A patrol robot's camera head turns on an actuator that hangs below this part, which itself rests on four rubber isolators. From the turning axis, the isolators stand at x ±47 and y ±42, each with an M6 stud 5 mm long pointing up. The actuator's top face, 60 mm across, has four M4 threads on a 50 mm circle, and its 38 mm output passes upward. A drum 122 mm across turns 8 mm above that face, and nothing may touch it. Head, yoke and actuator weigh about 3 kg. It is outdoors; build 60 a year.

Only 8 mm separate the actuator's face from the turning drum, and plate and screw heads must share them. A 4.76 mm plate with M4 button heads of 2.2 mm uses 7 mm and leaves 1 mm.

The isolators' studs are just 5 mm long, so there is no room for nuts. The plate is tapped M6 instead, and takes almost the whole stud. That is why it is S235 and not aluminium: fewer than five threads have to hold, and steel keeps them when an isolator is changed.

The outline, 122 x 112 mm with 12 mm corners, leaves 14 mm from each isolator's centre to the edge. It is laser-cut, then drilled and tapped, and painted with the M6 threads plugged, since bare S235 rusts outdoors. The middle opening is 40.4 mm, 1.2 mm clear of the output all round, and four 4.5 mm holes pass the actuator's screws.

The part in build123d (millimetres):

```python
"""Pan plate."""

import math
from build123d import *

T5 = 4.76
CLEAR = {3: 3.4, 4: 4.5, 5: 5.5, 6: 6.6, 8: 9, 10: 11}
SIDES = (-1, 1)
ISOLATORS = [(s * 47, t * 42) for s in SIDES for t in SIDES]
PAN_PCD = 50


def circle_of(d, count=4, start=45):
    """Points on a pitch circle."""
    turns = [math.radians(start + k * 360 / count) for k in range(count)]
    return [(d / 2 * math.cos(a), d / 2 * math.sin(a)) for a in turns]


with BuildPart() as plate:
    with BuildSketch():
        RectangleRounded(122, 112, 12)
        Circle(20.2, mode=Mode.SUBTRACT)
        with Locations(*ISOLATORS):
            Circle(3, mode=Mode.SUBTRACT)
        with Locations(*circle_of(PAN_PCD)):
            Circle(CLEAR[4] / 2, mode=Mode.SUBTRACT)
    extrude(amount=T5)

result = plate.part
```
